A sealed speed controller sits on a drone's arm beside the motor and needs a cover against knocks and spray. Take x outward from the motor's axis and z up from the axis of the 32 mm arm tube. The controller stands on a plate 42 mm wide with its top at z = 20.5, which has M3 nuts at x = -124 and -53, y = ±16. Its body runs from x = -118 to -62 and up to z = 34.5. Its fins, 41 x 21.5 mm about x = -86, reach z = 40 and need open air. The motor housing is 98 mm across from z = 22 to 37.5; above it turns the rotor, 96 mm across. A support ring on the tube faces inboard at x = -153.2, with M3 threads at y = ±14, z = 27. The propeller sweeps above z = 60. The cover carries only airflow and handling; 800 are needed a year.

At 800 a year, a thin shell with bosses, wells and a curved end pays for a mould. I use PA6-GF30 with 1.5 mm walls: stiff, tough, and able to live beside a warm controller.

The shell opens downward and its walls lean 1 degree, so it leaves the mould in one straight pull. Four bosses stand on the plate, each tied to the side wall. Their 6.2 mm wells let the M3 heads sink to a 1.5 mm floor, so the screws stay short. Each tie is a rib, 0.7 mm thick at its foot and, with its draft, 1.0 mm under the roof. A solid block there would make the plastic about 4 mm thick from the well to the outer face, nearly three times the shell, and would tend to sink or hold voids.

A 44 x 24 mm window passes the fins with more than 1 mm all round. The outer end follows the motor housing with at least 0.37 mm of clearance and clears the turning rotor by 1.7 mm, and the inboard wall arches over the tube.

The two screw holes in that wall lie across the pull. They are drilled afterwards, which saves a moving core in the mould.

CAD program (CadQuery, mm):

```python
"""Controller cover."""

import math
import cadquery as cq

CLEAR = {3: 3.4, 4: 4.5, 5: 5.5}
TUBE_D = 32
CLAMP_FROM = -36
CLAMP_R = 19
TRAY_T = 1.5
COVER_FROM, COVER_W, COVER_Z, COVER_TOP, COVER_WALL, HUMP_TOP, HUMP_TO = -155, 47, 13, 40, 1.5, 45, -113
COVER_BOSSES, WELL_D, COVER_WINDOW = [(x, y) for x in (-124, -53) for y in (-16, 16)], 6.2, (44, 24)
TIE_T = 0.7  # at the foot; the draft brings it to 1.0 under the roof
FINS_X = -86
TAIL_SCREWS = [(-14, 27), (14, 27)]
BASE_D = 98
BASE_Z = CLAMP_R + TRAY_T


def tan(angle):
    return math.tan(math.radians(angle))


def cover_form(wall):
    """The controller cover as a solid that runs on into the motor: its outside, or with a wall the room inside it."""
    foot, end = COVER_Z - wall, lambda z: COVER_FROM + wall + (z - COVER_Z) * tan(1)
    half, cut = lambda z: COVER_W / 2 - wall - (z - COVER_Z) * tan(1), wall * tan(22.5)
    side = [(half(foot), foot), (half(36.5 - cut), 36.5 - cut), (half(36.5 - cut) - 10, 46.5 - cut)]
    section = (
        cq.Workplane("YZ")
        .polyline(side + [(-y, z) for y, z in side[::-1]])
        .close()
        .extrude(2 * COVER_FROM)
    )
    return (
        cq.Workplane("XZ")
        .polyline([
            (end(foot), foot), (CLAMP_FROM, foot), (CLAMP_FROM, COVER_TOP - wall),
            (HUMP_TO - cut, COVER_TOP - wall), (HUMP_TO - 5 - cut, HUMP_TOP - wall),
            (COVER_FROM + 9 + cut, HUMP_TOP - wall), (end(36 - cut), 36 - cut),
        ])
        .close()
        .extrude(COVER_W, both=True)
        .intersect(section)
        .edges()
        .filter(lambda edge: edge.Center().z > COVER_Z + 1 and edge.Center().x < CLAMP_FROM - 1)
        .fillet(COVER_WALL + 0.8 - wall)
    )


def cover_bosses():
    """Four screw bosses, each tied to the side wall by a thin rib, that stand on the tray."""
    ties = (
        cq.Workplane("XY", origin=(0, 0, BASE_Z + 1))
        .pushPoints([(x, y + math.copysign(WELL_D, y)) for x, y in COVER_BOSSES])
        .rect(TIE_T, WELL_D + 1)
        .extrude(HUMP_TOP - BASE_Z, taper=-0.6)
    )
    return (
        cq.Workplane("XY", origin=(0, 0, BASE_Z))
        .pushPoints(COVER_BOSSES)
        .circle(WELL_D / 2 + 0.6 * COVER_WALL)
        .extrude(HUMP_TOP - BASE_Z, taper=-0.6)
        .union(ties)
        .intersect(cover_form(COVER_WALL / 2))
    )


def cover_openings():
    """The window for the controller's fins, the screws' wells, and the end that hugs the motor."""
    window = (
        cq.Workplane("XY", origin=(FINS_X, 0, COVER_TOP - COVER_WALL))
        .placeSketch(cq.Sketch().rect(*COVER_WINDOW).vertices().fillet(2))
        .extrude(2 * COVER_WALL, taper=-3)
    )
    motor = cq.Solid.makeCone(BASE_D / 2 + 0.2, BASE_D / 2 + 0.8, HUMP_TOP - COVER_Z, cq.Vector(0, 0, COVER_Z))
    well = cq.Solid.makeCone(WELL_D / 2, WELL_D / 2 + 0.25, HUMP_TOP - BASE_Z)
    seats = cq.Workplane("XY", origin=(0, 0, BASE_Z + COVER_WALL)).pushPoints(COVER_BOSSES)
    wells = seats.eachpoint(lambda loc: well.moved(loc), True, combine=True)
    holes = seats.circle(CLEAR[3] / 2).extrude(-COVER_WALL)
    return window.union(cq.Workplane(obj=motor)).union(wells).union(holes)


def cover_arch():
    return (
        cq.Workplane("YZ", origin=(COVER_FROM, 0, 0))
        .circle(TUBE_D / 2 + 1)
        .extrude(2 * COVER_WALL, both=True)
    )


tail_holes = (
    cq.Workplane("YZ", origin=(COVER_FROM, 0, 0))
    .pushPoints(TAIL_SCREWS)
    .circle(CLEAR[3] / 2)
    .extrude(2 * COVER_WALL)
)

result = (
    cover_form(0)
    .cut(cover_form(COVER_WALL))
    .union(cover_bosses())
    .cut(cover_openings())
    .cut(cover_arch())
    .cut(tail_holes)
)
```
